- The upright of a therapy robot's column: it carries the arm's mount and all that hangs on the column's back.
- Datum: middle of its foot, on a 12 mm steel plate; the back face looks away from the bed.
- Two 8 mm side plates lap its sides from 583 mm up and carry the arm. They are 44 mm deep at their lower edge, and reach past its front face from 602 mm up.
- M5 screws enter the back face, 22 mm either side of the middle, at 173, 235, 381, 448, 598, 639 and 649 mm; one more in the middle at 203 mm.
- Room: cover rails stand 41.5 mm either side of the middle; the panel behind curves forward above 713 mm; a lamp in that panel sits over the post, and its nut reaches down to 680.5 mm.
- Loads: 320 N m of forward bending; 175 N m of twist.
- Tilt at the top: 0.1° at most.
- Indoors. 200 a year.

Bending and twist come together, so I want a closed section: a box tube, 80 mm wide, 60 mm deep, with a 5 mm wall. It leaves 1.5 mm to the rails on each side.

With its rounded corners the section modulus is about 21,900 mm³, so 320 N m gives 15 MPa. Twist adds about 4 MPa of shear. Stiffness is the closer limit: 320 N m over the 583 mm below the side plates tilts the top by 0.08°.

The 5 mm wall also takes the screws. All fifteen M5 holes are tapped straight through it, with six turns of thread each, so no nuts are needed inside a tube that nobody can reach into. The post is 673 mm long, which gives the side plates 90 mm of lap and ends 40 mm below the panel's curve and 7.5 mm below the lamp's nut. S235 box tube is sawn, drilled and tapped, and welds without preheating.

CAD program (CadQuery, mm):

```python
"""Post."""

import cadquery as cq

CASTOR_H = 100
PLATE_T = 10
PLATE_TOP = CASTOR_H + PLATE_T
POST = (60, 80, 5)
POST_TOP = 795
POST_SCREW_Y = 22
FRAME_PLATE = 12
YOKE_ROWS = (761, 771)
GENERATOR_Z = 430
GENERATOR_EAR = 73
DIN_Z = 570
SCREW = 5


def on_post(*heights, ys=(-POST_SCREW_Y, POST_SCREW_Y)):
    return [(y, z - PLATE_TOP - FRAME_PLATE) for z in heights for y in ys]


CHASSIS_SCREWS, HANDLE_SCREWS = on_post(295, 720), on_post(*YOKE_ROWS)
GENERATOR_SCREWS, DIN_SCREWS, EARTH_SCREW = on_post(GENERATOR_Z - GENERATOR_EAR, GENERATOR_Z + GENERATOR_EAR), on_post(DIN_Z), on_post(325, ys=[0])
POST_LENGTH = POST_TOP - PLATE_TOP - FRAME_PLATE
POST_HOLES = CHASSIS_SCREWS + GENERATOR_SCREWS + DIN_SCREWS + EARTH_SCREW + HANDLE_SCREWS

depth, width, wall = POST
bore = (
    cq.Workplane("XY")
    .box(depth - 2 * wall, width - 2 * wall, POST_LENGTH, centered=(True, True, False))
    .edges("|Z")
    .fillet(wall)
)
screw_holes = (
    cq.Workplane("YZ", origin=(-depth / 2, 0, 0))
    .pushPoints(POST_HOLES)
    .circle(SCREW / 2)
    .extrude(wall)
)
post = (
    cq.Workplane("XY")
    .box(depth, width, POST_LENGTH, centered=(True, True, False))
    .edges("|Z")
    .fillet(2 * wall)
    .cut(bore)
    .cut(screw_holes)
)

result = post
```
